- Keeps pivot pins and guide bars from walking out of their plates on a small crane.
- Ten pins, some 30 mm and some 25 mm in diameter, end 0.6 mm proud of the plate. Four ends of 30 mm bars lie flush with it.
- Every end has a central M10 thread, 20 mm deep. The screw is M10 × 20 with a 17.5 mm button head.
- Smallest eye round a 25 mm pin: 25 mm radius. The cap should not stick out past it.
- Axial drag: up to about 1 kN, from sliding bushes on the bars.
- Rain and site dirt.
- 14 per machine, so 560 a year; one type for all places is preferred.

One disc can serve both diameters if it overlaps the larger bore and stays inside the smaller eye. At 42 mm it laps 6 mm over the plate round a 30 mm pin and 8.5 mm round a 25 mm one, and its 21 mm radius stays within the 25 mm eye.

It is laser cut from 5 mm S355, tumbled to take off the edges, and zinc plated. Turning would add a set-up for a part with no fit on it. The 5 mm leaves 15 mm of the screw in the thread, one and a half diameters. The hole is 11 mm, plain clearance for M10, since the cap only has to cover the end and needs no centring.

The model, in FreeCAD:

```python
"""Pin cap."""

import FreeCAD as App
import Part
from FreeCAD import Vector

CLEAR = {3: 3.4, 4: 4.5, 5: 5.5, 6: 6.6, 8: 9, 10: 11, 12: 13.5, 16: 17.5, 20: 20.5}
MAIN_PIN = 30
PIN_COLLAR = 12
CAP_T = 5


def holes(shape, d, *points):
    """Through holes along z."""
    box = shape.BoundBox
    for x, y in points:
        shape = shape.cut(Part.makeCylinder(d / 2, box.ZLength + 2, Vector(x, y, box.ZMin - 1)))
    return shape


def make_pin_cap():
    cap = Part.makeCylinder((MAIN_PIN + PIN_COLLAR) / 2, CAP_T)
    return holes(cap, CLEAR[10], (0, 0))


result = make_pin_cap()
Part.show(result)
```
